- Toy spatula for children from three years, used in pretend cooking and hung up afterwards.
- It hangs from a 2 mm cord loop over a peg. The loop holds the top of the spatula's hole about 27 mm below the peg's axis.
- Below the peg's axis there are 188 mm to the worktop. Neighbouring pegs are 80 mm away, with tools of their own.
- It is a loose part, so it must not fit a cylinder 31.7 mm across and up to 57 mm deep.
- It gets chewed, dropped and wiped. No sharp edges or splinters.
- 10,000 a year.

Beech is hard, close-grained and does not splinter easily. The outline is routed from 8 mm board with the grain along the length, so the narrow waist is not cut across the grain. Drum sanding rounds the outer edges to 0.8 mm, and varnish seals them.

At 147 mm long it is far too big for the small-parts cylinder, and it hangs about 20 mm above the worktop.

The grip is 15 mm wide at the top and narrows to about 11.5 mm at the waist, which suits a small hand. The blade widens to about 34.5 mm and ends 32 mm wide with 4 mm corners, a nearly straight edge for turning toy food. It leaves over 40 mm to a similar tool on the next peg.

The 4 mm hole takes the cord with room to thread it. It sits 8 mm from the end, with 6 mm of wood above it. The drum does not reach its two rims, and left square they would be sharp edges that can splinter and fray the cord. Both are therefore countersunk to 5 mm across, which leaves 4.7 mm of flat wood between them and the rounded top edge.

The part in FreeCAD (millimetres):

```python
"""Spatula, upright as it hangs. The origin is the centre of its hole, 29 mm below the peg's axis."""

import FreeCAD as App
import Part
from FreeCAD import Vector

DRUM_EASE = 0.8  # small routed pieces are rounded in the sanding drum
TOOL_L, TOOL_T, GRIP_W, GRIP_R = 147, 8, 15, 5
WAIST_W, WAIST_Z, WAIST_R = 11, 77, 60
BLADE_W, BLADE_Z, TIP_W = 36, 116, 32
EYE_D, EYE_SET = 4, 8
EYE_RIM = 5  # countersink across each rim of the hole, which the drum does not reach

tip_r = 4
belly_r = 70

half = [
    ((GRIP_W / 2, 0), GRIP_R),
    ((WAIST_W / 2, -WAIST_Z), WAIST_R),
    ((BLADE_W / 2, -BLADE_Z), belly_r),
    ((TIP_W / 2, -TOOL_L), tip_r),
]
corners = half + [((-x, z), r) for (x, z), r in reversed(half)]

points = [Vector(x, -TOOL_T / 2, z + EYE_SET) for (x, z), r in corners]
outline = Part.makePolygon(points + [points[0]])
tool = Part.Face(outline).extrude(Vector(0, TOOL_T, 0))
for (x, z), r in corners:
    corner = Vector(x, 0, z + EYE_SET)
    edge = min(tool.Edges, key=lambda e: e.CenterOfMass.distanceToPoint(corner))
    tool = tool.makeFillet(r, [edge])

face_edges = [e for e in tool.Edges if abs(abs(e.CenterOfMass.y) - TOOL_T / 2) < 1e-4]
tool = tool.makeFillet(DRUM_EASE, face_edges)

eye = Part.makeCylinder(EYE_D / 2, 2 * TOOL_T, Vector(0, -TOOL_T, 0), Vector(0, 1, 0))

tool = tool.cut(eye)
rims = []
for y in (-TOOL_T / 2, TOOL_T / 2):
    centre = Vector(0, y, 0)
    rims.append(min(tool.Edges, key=lambda e: e.CenterOfMass.distanceToPoint(centre)))
tool = tool.makeChamfer((EYE_RIM - EYE_D) / 2, rims)

result = tool
Part.show(result)
```
